- Lines the hollow middle of a robot's arm drive, so that the wires through it never touch the motor's shaft. Eight drives a robot: 240 a year.
- Datum: the drive's mounting face, z 0; its output points to +z.
- Output flange, z −4 to 4: bored 7.1 mm. The tube turns with it, at up to 15 rad/s.
- Motor shaft: bored 8 mm, 3,800 rpm.
- Rear cover: a plain plastic bush, 7.1 mm bore, z −55 to −53.
- A ring magnet, 7.1 mm bore, sits on the tube at z −51.4 to −48.9. A sensor beside it reads the output's angle.
- Wires: in six of the eight drives, a bundle of 3.4 mm, threaded before its plugs are fitted.

Everything here is one diameter, so a length of stock tube is enough: 7 mm outside with a 0.5 mm wall, sawn to 58 mm and deburred.

The 7 mm outside leaves 0.05 mm all round for glue in the flange and magnet and for running in the bush, and 0.5 mm to the fast motor shaft. The 6 mm bore passes the 3.4 mm bundle with room for it to twist.

Stainless 304 is practically non-magnetic, so it doesn't draw off the field that the sensor reads, and it is stiff enough to be held only at its two ends.

The tube starts flush with the bush's outer end at z −55 and stops at z 3, 1 mm inside the flange's face, so it can't foul the next link.

The model, in build123d:

```python
"""Wire tube. It turns with the output and keeps the arm's wires off the rotor's shaft; its far end runs in a bush in the cover. That end is z = 0 here, which is z -55 from the drive's mounting face."""

import math
from types import SimpleNamespace
from build123d import *

SNUG = 0.02
JOURNAL = 0.01
SUN_TEETH = 12
WHEEL_TEETH = 54
BOARD, BOARD_LIFT, SHIELD_WEB = 1.6, 3, 2
ROTOR_BEARING_W = 5
WAVE_SPRING = 0.5
COVER_FLANGE = 3
SHIELD_FLANGE = 1
GEAR_WALL = 1
GEAR_GROOVE = (2, 1.3)
WIRE_TUBE = (7, 6)  # outside, bore
EDGE_SOCKET = (14.5, 6.6)


def module(**sizes):
    """A drive module about Z: its mounting face is z = 0, its output points to +z, and each level follows from the one before it."""
    d = SimpleNamespace(**sizes)
    d.race = (d.bore + d.outer) / 2  # circle of the crossed rollers
    d.snug, d.shrink = SNUG if d.m else JOURNAL, round(d.ring_od * 0.0009, 2)  # the thin bearing is only centred, as the links clamp its rings; the ring gear stays tight in the warm housing
    d.face, d.seat = 2 * d.proud, d.proud - d.width
    d.collar = d.seat - d.lip
    d.ring_top = d.collar - 0.5
    d.ring_floor = d.ring_top - d.ring_w
    d.web = d.ring_floor - d.lip
    if d.m:
        d.pin_r = d.m * (SUN_TEETH + WHEEL_TEETH) / 2
        d.post_r, d.post = d.pin_r + d.m, 10 * d.m
        d.wheel_top = d.web - 0.5
        d.wheel_floor = d.wheel_top - d.wheel_w
        d.cage_top = d.wheel_floor - 0.5
        d.cage_floor = d.cage_top - 5 * d.m
        d.cage_r, d.wall = round(d.pin_r + 6 * d.m) + GEAR_GROOVE[1], d.cage_top - 0.2
        d.stack_top = d.wheel_floor - GEAR_WALL - 2 - d.winding
        d.front_bearing = d.wheel_floor - 11  # behind the run-out of the hob
    else:
        d.pin_r = d.out_r
        d.stack_top = d.web - 0.5 - d.winding
        d.front_bearing = d.ring_floor - 0.5
    d.stack_floor = d.stack_top - d.stack
    d.hub_top = d.front_bearing - ROTOR_BEARING_W - 1.5
    d.shield = d.stack_floor - d.winding - 1
    d.rear_bearing = d.shield - 1 + WAVE_SPRING + ROTOR_BEARING_W
    d.back = d.shield - 3
    d.cover_seat = d.back - SHIELD_FLANGE
    d.heads = d.cover_seat - COVER_FLANGE
    d.board = d.shield - SHIELD_WEB - BOARD_LIFT
    d.roof = d.board - BOARD - d.room
    d.end = d.roof - d.skin
    d.bay = d.mouth - EDGE_SOCKET[1] - 0.5 if d.m else None  # from here outward the cover is open for the latches of angled plugs
    d.mount_r, d.cover_r = (d.od + d.outer) / 4, (d.od + d.motor + 1) / 4
    d.coil_out, d.coil_in = d.motor / 2 - 2, d.gap_d / 2 + 1
    d.lead_r = (d.coil_out + d.coil_in) / 2 - 0.5
    d.rated, d.peak = (round(t * d.ratio * d.efficiency) for t in d.torque)
    return d


ANKLE = module(name="Ankle", od=72, bore=35, outer=60, width=10, proud=2, lip=1, plate=6, mount=(3, 8, 8), dowel=(3, 8), out=4, out_r=13, pin=5, pin_length=24, pin_out=5.5,
               m=0, ring_od=54, ring_w=30, key=(3, 8), carrier=(42, 6), sun=(13, 8, 7), shaft=12, shaft_bearing=("6801", 21), hub_web=10, hollow=False,
               gear_set=("two-stage planetary reducer set 54 h6 x 30, 25:1, 35 N m, peak 100 N m", (270, 60, 4)),
               motor=60, stack=28, gap_d=43, rotor_bore=33, winding=4, slots=18, poles=20, lead=1.4, torque=(1.4, 4), amps=11, rpm=3800,
               ratio=25, efficiency=0.94, cover=(2, 8), room=4.9, skin=1.5, pad=(-17.5, 5, 34), socket=(19, 8, 16))
SMALL = module(name="Small", od=70, bore=40, outer=51, width=5, proud=2, lip=1, plate=6, mount=(3, 8, 6), dowel=(3, 8), out=4, out_r=15, pin=3, pin_length=16, pin_out=3,
               m=0, ring_od=48, ring_w=17, key=(2.5, 6), carrier=(37, 6), sun=(15, 11, 10.2), shaft=12, shaft_bearing=("6801", 21), hub_web=6, hollow=True,
               gear_set=("hollow cycloidal reducer set 48 h6 x 17, 27:1, 14 N m, peak 36 N m", (95, 62, 5)),
               motor=60, stack=10, gap_d=43, rotor_bore=33, winding=4, slots=18, poles=20, lead=1.2, torque=(0.5, 1.45), amps=4, rpm=3800,
               ratio=27, efficiency=0.85, cover=(2, 8), room=4.9, skin=1.5, pad=ANKLE.pad, socket=(18, 7.5, 15))  # socket: x, y, window


def face_of(edges):
    face = Face(Wire(edges))
    return face if face.normal_at().Z > 0 else -face


def outline(corners, radius=0):
    """A polygon whose corners (x, y) or (x, y, radius) are rounded."""
    points, ends, edges = [Vector(c[0], c[1]) for c in corners], [], []
    for k, (p, corner) in enumerate(zip(points, corners)):
        r = corner[2] if len(corner) > 2 else radius
        u, v = (points[k - 1] - p).normalized(), (points[(k + 1) % len(points)] - p).normalized()
        half = math.radians(u.get_angle(v)) / 2
        ends.append((p + u * (r / math.tan(half)), p + v * (r / math.tan(half))))
        if r:
            edges.append(Edge.make_three_point_arc(ends[-1][0], p + (u + v).normalized() * (r / math.sin(half) - r), ends[-1][1]))
    return face_of(edges + [Edge.make_line(a[1], b[0]) for a, b in zip(ends, ends[1:] + ends[:1]) if (a[1] - b[0]).length > 1e-6])


def turned(corners, at=Plane.XY, mode=Mode.ADD):
    """Revolves a profile of corners (radius, z) or (radius, z, chamfer) about the plane's normal."""
    points = []
    for k, corner in enumerate(corners):
        p = Vector(*corner[:2])
        sides = (corners[k - 1], corners[(k + 1) % len(corners)])
        points += [p + (Vector(*q[:2]) - p).normalized() * corner[2] for q in sides] if len(corner) > 2 else [p]
    with BuildSketch(Plane(at.origin, x_dir=at.x_dir, z_dir=-at.y_dir)) as half:
        add(outline([(p.X, p.Y) for p in points]))
    revolve(half.sketch.faces(), Axis(at.origin, at.z_dir), mode=mode)


def make_ring(outside, bore, z0, z1, edge=0.0):
    """A plain ring, sleeve or pin about Z."""
    edge = (edge,) if edge else ()
    with BuildPart() as ring:
        turned([(bore / 2, z0), (outside / 2, z0, *edge), (outside / 2, z1, *edge), (bore / 2, z1)])
    return ring.part


result = make_ring(*WIRE_TUBE, 0, SMALL.face - 1 - SMALL.end)
```
